A large push button sits in the arched roof of a white instrument cover. This ring frames the hole, keeps the loose button in, and comes out again for service.

Heights are over the carriage's underside:
- Hole in the roof: 67.4 mm across. The outer surface at its centre is at 207.9 mm, and the roof is 3.7 mm thick there.
- The roof arches across with a radius of 686 mm, and falls 11 mm in 152 toward the front.
- Button: 62 mm across, upright, with a rim of 65.8 mm whose top is at 200.7 when released. It moves down 1.4 mm and must not rub.
- No tool may be needed to fit it, and no screw may show.
- Load: handling only. The button's own spring doesn't push on the ring.
- Indoors, wiped clean; 500 a year.

A ring that must lie on a sloping arch and snap in suits moulding, in the flame-retardant ABS V0. It is parted along the arch.

The flange is 76 mm across and covers the hole's edge by 4.3 mm. It follows the roof and is 1.6 mm thick, so it looks even all round. A spigot of 67.1 mm centres it in the hole. The bore of 62.6 mm leaves the button 0.3 mm a side. The spigot's end, at 201 mm, overlaps the button's rim by 1.6 mm and stands 0.3 mm above it, so the button is caught but free.

Two barbs, 6 mm wide, hook 0.45 mm under the roof at the left and right. The wall has no slits, so the whole ring goes slightly oval as they are pressed in, one after the other. Two are enough, as the load is small. Above each barb a shallow notch under the flange lets a blade in to lift the ring out. With a level upper face on each barb, the ring wouldn't come out: lifting would only pull the 0.45 mm hook against the roof. So this face slopes at 45 degrees, from 203.1 mm at the spigot down to 202.5 mm at the barb's tip, where the lead-in from below ends. The hole's edge presses the barbs inward as the ring is lifted. A slide in the tool forms each barb.

The model, in FreeCAD:

```python
"""Button bezel."""

import FreeCAD as App
import Part
from FreeCAD import Vector

COLUMN_W = 74
CROWN = 4
COVER_BACK, COVER_FRONT, COVER_TOP, COVER_FALL = 64, -88, 208, 11
BUTTON_Y = -2
BUTTON_D = 62
BUTTON_HOLE = 67.4
BUTTON_SEAT = 201
BUTTON_TOP = 218
BEZEL_D = 76
BEZEL_T = 1.6
MOUND_T = 0.7
BARB_W = 6
BARB_Z = 203.1
PRY_Z = 207.4


def crowned(y, half, z_edge, rise, below):
    """A section with an arched top, which stands rise over z_edge in the middle and meets it at +-half."""
    left, right = Vector(-half, y, z_edge), Vector(half, y, z_edge)
    arch = Part.Arc(left, Vector(0, y, z_edge + rise), right).toShape()
    rest = Part.makePolygon([right, Vector(half, y, below), Vector(-half, y, below), left])
    return Part.Face(Part.Wire([arch] + rest.Edges))


def cover_form(lift):
    """The carriage cover under its sloping, arched roof, with the roof raised by lift."""
    fall = Vector(0, COVER_FRONT - COVER_BACK, -COVER_FALL)
    return crowned(COVER_BACK, COLUMN_W, COVER_TOP + lift, CROWN, -40).extrude(fall)


bore, spigot = BUTTON_D / 2 + 0.3, BUTTON_HOLE / 2 - 0.15
seat = Vector(0, BUTTON_Y, BUTTON_SEAT)
up = Vector(0, 0, 1)
height = BUTTON_TOP - BUTTON_SEAT

bezel = Part.makeCone(BEZEL_D / 2, BEZEL_D / 2 - 0.3, height, seat, up)
bezel = bezel.cut(Part.makeCylinder(spigot - 1, height, seat, up))
bezel = bezel.cut(cover_form(MOUND_T))  # it lies on the arched roof
pry = Part.makeBox(2 * BEZEL_D, BARB_W, PRY_Z - BUTTON_SEAT, Vector(-BEZEL_D, BUTTON_Y - BARB_W / 2, BUTTON_SEAT))
bezel = bezel.cut(pry)  # a blade goes in here

tube = Part.makeCone(spigot - 0.1, spigot + 0.1, height, seat, up)
tube = tube.cut(Part.makeCone(bore, bore + 0.2, height, seat, up))
bezel = bezel.fuse(tube).removeSplitter()

for s in (-1, 1):  # barbs under the roof; their upper faces slope at 45 degrees, so that they let go when the ring is lifted
    section = [(spigot - 1, BUTTON_SEAT), (spigot - 0.3, BUTTON_SEAT), (spigot + 0.6, BARB_Z - 0.6), (spigot - 1, BARB_Z + 1)]
    points = [Vector(s * x, BUTTON_Y - BARB_W / 2, z) for x, z in section]
    barb = Part.Face(Part.makePolygon(points + points[:1])).extrude(Vector(0, BARB_W, 0))
    bezel = bezel.fuse(barb).removeSplitter()

bezel = bezel.common(cover_form(MOUND_T + BEZEL_T))

result = bezel.removeSplitter()
Part.show(result)
```
